Design the outboard half of a drone arm's fold joint; 6,000 a year. x runs outward from the plane where both halves butt, and z up from the tube's axis.

- Tube: 35 mm outside, 32 mm bore, starts at x = 3, with a 3.2 mm hole in its top at x = 27. Leads pass through; keep 30 mm open.
- Pivot: M6 bolt across the arm at x = 0, z = -31, in a fork 15.8 mm wide. A 1 mm friction washer goes on each side, squeezed to 0.9 mm.
- Stop: after 90 degrees of downward swing, the fork's corners, 17 mm below the pivot and 8.3 mm outward of it, must meet this part.
- Latch: a hook 12 mm wide drops over a ridge. Its face stands at x = 7.35, its tip at z = 26.5 and its underside at z = 30.2.

The rotor lifts 147 N at x = 412. A landing pulls 700 N on the hook, and a hand may push 50 N at the rotor when the arm hangs. It gets wet with spray.

Lift closes the joint at the top and pulls at the pivot: 147 x 412 / 51 mm = 1.2 kN. Glass-filled nylon resists the spray, and one moulding can combine sleeve, knuckle, stop and ridge.

The knuckle is 14 mm wide and 16 mm across, so the pull puts about 14 MPa on the bolt hole. It runs back about 27 mm along the sleeve to spread the load. A pad above it meets the fork's corners, where a 50 N push becomes 50 x 412 / 17 = 1.2 kN.

The ridge ends at x = 7 and z = 30, which leaves the hook 0.35 mm of play. Its front edge slopes to lift the hook as the arm rises.

The sleeve is 59 mm long with a 3.4 mm wall. Two M3 screws close its slit on the tube, and a third from above, in an M3 insert pressed into a drilled 4 mm hole, pins the tube. Pockets core out the thick places. The tube's seat and pivot hole are drilled after moulding, because drafted bores would fit loosely.

The part in build123d (millimetres):

```python
"""Outer fold half."""

from functools import cache
from math import radians, tan
from build123d import *

TUBE_D = 35
TUBE_SEAT = 35.25
DRAFT, RIB_DRAFT = 1, 0.6
CLEAR = {3: 3.4, 4: 4.5, 5: 5.5}
SLEEVE_D, SLEEVE_L, FLANGE_D, FLANGE_T = 42, 59, 45.6, 9
TUBE_STOP, FOLD_BORE = 3, 32
HINGE_Z, KNUCKLE_R, KNUCKLE_HALF, FORK_HALF, HINGE_PLAY = -31, 8, 7, 13.5, 0.2
PIVOT_HOLE, STOP_REACH = 6.1, 17
KNUCKLE_BACK = 31
STOP_BACK = 27
FOLD_POCKETS = {  # x, z, floor and size of what cores hinge, lugs and ridge out
    -1: [(-7, -20, 4, 3), (-13, -20, 6.5, 3), (-19, -19.5, 6.5, 3), (-6, 20.3, 1.2, 3.4)],
    1: [(6.5, -26.4, 1.2, 3.4), (13, -25.2, 1.2, 3), (6, -20, 1.2, 3), (11, -20, 1.2, 3), (18.5, -21, 1.2, 3), (3.7, 22.3, 1.2, 3)]}
PINCH_X, PINCH_Z, PINCH_HALF, SLIT = (32, 46), -25.5, 5, 1.2
TUBE_SCREW_X, TUBE_SCREW_SEAT = 27, 22
LOCK_X = -7
LOCK_Z = 28
LUG_HALF = 10
CATCH_R = 14
CATCH_TOP = 2
UP, DOWN = (0, 0, 1), (0, 0, -1)
ON_BASE = (Align.CENTER, Align.CENTER, Align.MIN)
CUT = Mode.SUBTRACT


def facing(at, way):
    """A place whose z points the given way."""
    return Location(Plane(origin=at, z_dir=way))


def outline(points, plane=Plane.XY, radius=0):
    """A polygon's sketch, with rounded corners if a radius is given."""
    with BuildSketch(plane) as sketch:
        with BuildLine():
            Polyline(*points, close=True)
        make_face()
        if radius:
            fillet(sketch.vertices(), radius)
    return sketch.sketch


def spin(profile, axis=Axis.Z, mode=Mode.ADD):
    """Revolves (radius, z) about z, or (x, radius) about x."""
    revolve(outline(profile, Plane.XZ), axis, mode=mode)


def rod(at, way, d, length, mode=Mode.ADD, taper=0):
    """A round boss or hole from a point, or from each of a list; the taper narrows it."""
    with Locations(*[facing(point, way) for point in (at if isinstance(at, list) else [at])]):
        if taper:
            Cone(d / 2, d / 2 - length * tan(radians(taper)), length, align=ON_BASE, mode=mode)
        else:
            Cylinder(d / 2, length, align=ON_BASE, mode=mode)


def drilled_seat(floor, way, d, length):
    """A tube's seat, from its floor outward, with the drill's point behind it."""
    point = d / 2 * tan(radians(31))
    with BuildPart() as tool:
        spin([(0, -point), (d / 2, 0), (d / 2, length), (0, length)])
    return facing(floor, way) * tool.part


def cheeks(points, half, radius=0):
    """An outline in x and z, drawn out to both sides with draft."""
    face = outline(points, Plane.XZ, radius).face()
    for side in (face, -face):
        extrude(side, half, taper=DRAFT)


def fold_sleeve(way):
    """What both halves of a fold have; way is -1 toward the hub and 1 toward the motor."""
    r = SLEEVE_D / 2
    spin([(way * x, z) for x, z in [(0, 0), (0, FLANGE_D / 2 - 0.6), (0.6, FLANGE_D / 2), (FLANGE_T - 1.5, FLANGE_D / 2), (FLANGE_T, r), (SLEEVE_L - 1, r), (SLEEVE_L, r - 1), (SLEEVE_L, 0)]], Axis.X)
    cheeks([(way * x, z) for x, z in [(PINCH_X[0] - 8, -17), (PINCH_X[0] - 5, -30), (PINCH_X[1] + 5, -30), (PINCH_X[1] + 8, -17)]], PINCH_HALF, 2)
    cheeks([(way * TUBE_SCREW_X + x, z) for x, z in [(-6.5, 19), (-4.5, TUBE_SCREW_SEAT), (4.5, TUBE_SCREW_SEAT), (6.5, 19)]], 4.5)


def fold_core(way):
    """The drafted pin that cores a sleeve, with the blade for its slit."""
    r, end, start = TUBE_D / 2 + 0.05, SLEEVE_L + 1, PINCH_X[0] - 14
    with BuildPart() as part:
        spin([(way * x, z) for x, z in [(0, 0), (0, FOLD_BORE / 2), (TUBE_STOP, FOLD_BORE / 2), (TUBE_STOP, r - 0.55), (SLEEVE_L - 1, r), (SLEEVE_L, r + 1), (end, r + 1), (end, 0)]], Axis.X)
        wide = SLIT / 2 + (end - start) * tan(radians(RIB_DRAFT))
        extrude(outline([(way * start, -SLIT / 2), (way * end, -wide), (way * end, wide), (way * start, SLIT / 2)], Plane.XY.offset(-10)), 22, dir=DOWN)
    return part.part


def fold_holes(way, drilled):
    add(fold_core(way), mode=CUT)
    for x in PINCH_X:
        rod((way * x, -PINCH_HALF, PINCH_Z), (0, 1, 0), CLEAR[3], 2 * PINCH_HALF, CUT)
    for side in (-1, 1):
        rod((0, 0, HINGE_Z), (0, side, 0), PIVOT_HOLE - 0.7, FORK_HALF + 1, CUT, -DRAFT)
        for x, z, floor, d in FOLD_POCKETS[way]:
            rod((x, side * floor, z), (0, side, 0), d, FORK_HALF, CUT, -DRAFT)
    if drilled:
        add(drilled_seat((way * TUBE_STOP, 0, 0), (way, 0, 0), TUBE_SEAT, SLEEVE_L), mode=CUT)
        rod((way * TUBE_SCREW_X, 0, 0), UP, 4, SLEEVE_D, CUT)
        rod((0, -FORK_HALF - 1, HINGE_Z), (0, 1, 0), PIVOT_HOLE, 2 * FORK_HALF + 2, CUT)


@cache
def make_outer_fold(drilled=True):
    """Carries the hinge's knuckle, the pad that meets the fork's corners, and the ridge behind which the hook drops."""
    pad, catch, top = HINGE_Z + KNUCKLE_R + HINGE_PLAY, LOCK_X + CATCH_R, LOCK_Z + CATCH_TOP
    with BuildPart() as part:
        fold_sleeve(1)
        cheeks([(0.3, -12), (0.3, pad), (STOP_REACH, pad), (STOP_BACK, -12)], FORK_HALF)
        for side in (-1, 1):
            rod((0, 0, HINGE_Z), (0, side, 0), 2 * KNUCKLE_R, KNUCKLE_HALF, taper=DRAFT)
        cheeks([(0.3, -18), (0.3, HINGE_Z), (KNUCKLE_R - 1, HINGE_Z - 3), (KNUCKLE_BACK, -18)], KNUCKLE_HALF)
        cheeks([(0.3, 15), (0.3, top - 3), (3, top), (catch, top), (catch, 15)], LUG_HALF)
        fold_holes(1, drilled)
    return part.part


result = make_outer_fold()
```
